Between an instrument's swinging arm and the lug above it stands a torsion spring, which needs an arbor. The same part is to end the arm's upward travel.

The datum is the arm's top face, on the pivot's axis. A spigot stands there, 1.5 mm high, 8.7 mm across at its root and 7.5 at its top. The lug's underside is 41.5 mm up. The arm must be able to rise 2.5 mm over its parking teeth, but hardly more.

The spring is 12.9 mm inside when slack and closes to 12.3 mm when fully wound. It must not bind.

The pivot pin, 5.8 mm across, is pushed up from below at assembly, and nobody can see its tip on the way to the lug's 6 mm hole. This part turns with the arm. Yearly need: 3,000.

I make it an upturned cup, open below and closed on top. The open rim, 9 mm in bore, drops over the arm's 8.7 mm spigot and centres itself.

The height follows from the lift: 41.5 − 2.5 − 0.1 = 38.9 mm, so the top meets the lug just after the full 2.5 mm.

The outside is 12 mm at the foot and tapers to 11.3 at the top. The wound spring, at 12.3 mm, stays clear all along. The taper is also the mould's draft, 0.55 degrees; the bore has the same, which keeps the wall near 1.5 mm.

The top is 1.5 mm thick with a 6 mm hole, countersunk from inside. It catches the pin's tip and leads it to the lug's hole.

Acetal slides well where the spring's turns may touch it and where the top meets the lug. The cup is moulded, parted and gated at its rim.

CAD program (CadQuery, mm):

```python
"""Spring cup. The arbor of the arm's spring. It stands on the arm's spigot, leads the pin to the upper lug, and its top ends the arm's lift."""

from math import radians, tan
import cadquery as cq

BRACKET_Z = 239
TOP_LUG_Z = 80.5
PIN_JOURNALS = (7, 5.8)
PIN_PLAY = 0.2
ARM_Z = 251
ROOT_H = 27
ARM_LIFT = 2.5
CUP_D = 12
CUP_BORE = 9
CUP_FLOOR = 1.5
DRAFT = 0.55
LEAD_IN = 0.6


def rise(run, angle):
    return run * tan(radians(angle))


CUP_Z = ARM_Z + ROOT_H
CUP_L = BRACKET_Z + TOP_LUG_Z - CUP_Z - ARM_LIFT - 0.1
FLOOR_Z = CUP_L - CUP_FLOOR
PIN_R = (PIN_JOURNALS[1] + PIN_PLAY) / 2

# Half section: radius, height
result = (
    cq.Workplane("XZ")
    .polyline([
        (CUP_BORE / 2, 0),
        (CUP_D / 2, 0),
        (CUP_D / 2 - rise(CUP_L, DRAFT), CUP_L),
        (PIN_R, CUP_L),
        (PIN_R, FLOOR_Z + LEAD_IN),
        (PIN_R + LEAD_IN, FLOOR_Z),
        (CUP_BORE / 2 - rise(FLOOR_Z, DRAFT), FLOOR_Z),
    ])
    .close()
    .revolve(360, (0, 0, 0), (0, 1, 0))
)
```
